The front wheel of a three-wheeled tow tractor steers and drives under a hood. This part is the low frame round it: it closes the chassis in front of a bulkhead, holds the front ends of the drive unit's two beams and carries hood and bumper.

Datum: the steering axis at floor level, x forward.
- Bulkhead face at x = −185.5.
- Beams 19 mm thick at y = ±222, from 170 to 381 high, start at the bulkhead and need holding in front. The wheel pushes their front ends up with 2,300 N in all at rest; allow double for bumps.
- The turning unit sweeps a radius of 176 mm.
- Hood panels lie at y = ±389 and x = 250, inside faces.
- Bumper mounts at x = 86, 72 and 144 high, both sides; a push of 3,070 N.
- Sensor leads pass forward at y = 180, 110 high.
- Keep 40 mm off the floor. 100 needed yearly.

One strip of 12.7 mm S235, laser-cut and bent four times, makes the whole frame. Only its two ends need joining to the bulkhead, and there are no welded corners where knocks land.

The front wall's inside face is 186 mm from the steering axis, which leaves 10 mm to the sweeping unit. The sides stand at ±338 mm, so 51 mm remain to the hood panels for mounting bosses. The front corners are cut off obliquely and leave a front 500 mm wide. Both beams still land on its flat part.

The strip runs from 45 to 290 mm high. It therefore overlaps each beam by 120 mm, enough for a long weld under the doubled 4,600 N. The inside bend radius is 22 mm. A 30 mm hole passes the sensor leads.

The part in FreeCAD (millimetres):

```python
"""Nose skirt. Here x = 0 lies 1,075 mm behind the steering axis; y and z are the brief's."""

import math
import FreeCAD as App
import Part
from FreeCAD import Vector

T10 = 9.53
T13 = 12.7
BEND = {T13: 22}


def across(half):
    """A symmetric outline from the corners of the half whose second coordinate is positive."""
    return [*half, *[(c[0], -c[1], *c[2:]) for c in reversed(half)]]


BULKHEAD_X = 880
BULKHEAD_FACE = BULKHEAD_X + T10
NOSE_Y, NOSE_Z, NOSE_KNEE, NOSE_FRONT_HALF = 338, (45, 290), 1222, 250
CHEEK_Y = 392
FORMED_WALL = 3
HOOD_BOSS = CHEEK_Y - FORMED_WALL - NOSE_Y
COVER_FRONT = 1328
NOSE_FRONT = COVER_FRONT - FORMED_WALL - HOOD_BOSS
NOSE_DUCT = (180, 110)


def outline(corners):
    """A face through corners (x, y) or (x, y, radius)."""
    ends = []
    for before, corner, after in zip([corners[-1], *corners], corners, [*corners[1:], corners[0]]):
        p = Vector(*corner[:2])
        if len(corner) < 3:
            ends.append((p, None, p))
            continue
        radius = corner[2]
        a = (Vector(*before[:2]) - p).normalize()
        b = (Vector(*after[:2]) - p).normalize()
        half = a.getAngle(b) / 2
        reach = radius / math.tan(half)
        middle = p + (a + b).normalize() * (radius / math.sin(half) - radius)
        ends.append((p + a * reach, middle, p + b * reach))
    edges = []
    for (start, middle, end), following in zip(ends, [*ends[1:], ends[0]]):
        if middle is not None:
            edges.append(Part.Arc(start, middle, end).toShape())
        edges.append(Part.LineSegment(end, following[0]).toShape())
    return Part.Face(Part.Wire(edges))


# turns of the sheet at the knee and at the front
knee_turn = math.atan2(NOSE_Y - NOSE_FRONT_HALF, NOSE_FRONT - NOSE_KNEE)
front_turn = math.pi / 2 - knee_turn

inside_radius = BEND[T13]
outside_radius = inside_radius + T13

outer = across([
    (BULKHEAD_FACE, NOSE_Y),
    (NOSE_KNEE, NOSE_Y, outside_radius),
    (NOSE_FRONT, NOSE_FRONT_HALF, outside_radius),
])
inner = across([
    (BULKHEAD_FACE, NOSE_Y - T13),
    (NOSE_KNEE - T13 * math.tan(knee_turn / 2), NOSE_Y - T13, inside_radius),
    (NOSE_FRONT - T13, NOSE_FRONT_HALF - T13 * math.tan(front_turn / 2), inside_radius),
])

profile = outline([*outer, *reversed(inner)])
profile.translate(Vector(0, 0, NOSE_Z[0]))
part = profile.extrude(Vector(0, 0, NOSE_Z[1] - NOSE_Z[0]))

# cable way to the bumper
duct = Part.makeCylinder(30 / 2, T13 + 2, Vector(NOSE_FRONT - T13 - 1, *NOSE_DUCT), Vector(1, 0, 0))
part = part.cut(duct)

result = part
Part.show(result)
```
